Two suspension arms under an indoor robot must swing as one, and this part ties them together. Their flat feet lie in one plane, 30 mm above the floor; from the midpoint between them (x forward, y left) each foot covers x -20 to 20 and y 80 to 106.8, on both sides, with M4 threads at x ±14, y ±93.4. When the robot is pushed sideways one arm is forced up and the other down by 27 N each, and their heights may then differ by 0.5 mm at most, or the head sways visibly. Twenty a year are wanted.

Stiffness decides this part, not strength. A flat strip 20 mm wide and 5 mm thick spans 160 mm between the feet, which I take to hold its ends square. In steel it gives 27 x 160³ / (12 x 210,000 x 208) = 0.21 mm, inside the 0.5 allowed. The same strip in aluminium would give 0.63 mm, and 3 mm steel nearly 1 mm; both fail. Bending stress at the feet is 27 x 80 / 83 = 26 MPa, low for S235.

The ends widen to 40 x 26.8 mm to cover the feet, with two 4.5 mm clearance holes in each. Corners have 4 mm radii. At 5 mm thick the beam itself stays 25 mm above the floor.

Since everything lies in one plane, it is laser-cut from sheet with no further machining. It is then tumbled, and zinc plated against rust.

CAD program (FreeCAD, mm):

```python
"""Cross beam. It lies across the base, under the feet of both arms."""

import FreeCAD as App
import Part
from FreeCAD import Vector

CLEAR = {2: 2.4, 2.9: 3.2, 3: 3.4, 4: 4.5, 5: 5.5, 8: 8.5}
ARM_Y = 80
ARM_W = 26.8
ARM_PLATE_R = 20
BEAM_T = 5
BEAM_W = 20
BEAM_SCREW_X = 14


def both_sides(points):
    return [(x, side * y) for side in (1, -1) for x, y in points]


def corners(x, y):
    return both_sides([(x, y), (-x, y)])


def holes(points, diameter):
    """Round holes through the thickness of the beam, to be cut from it."""
    return [Part.makeCylinder(diameter / 2, BEAM_T + 2, Vector(x, y, -1)) for x, y in points]


BEAM_SCREWS = corners(BEAM_SCREW_X, ARM_Y + ARM_W / 2)

length = 2 * ARM_Y + ARM_W
beam = Part.makeBox(BEAM_W, length, BEAM_T, Vector(-BEAM_W / 2, -length / 2, 0))
plates = [
    Part.makeBox(2 * ARM_PLATE_R, ARM_W, BEAM_T, Vector(-ARM_PLATE_R, y - ARM_W / 2, 0))
    for y in (-length / 2, length / 2)
]
beam = beam.multiFuse(plates).removeSplitter()

upright = [e for e in beam.Edges if e.BoundBox.ZLength > BEAM_T / 2]
beam = beam.makeFillet(4, upright)

beam = beam.cut(holes(BEAM_SCREWS, CLEAR[4]))

result = beam
Part.show(result)
```
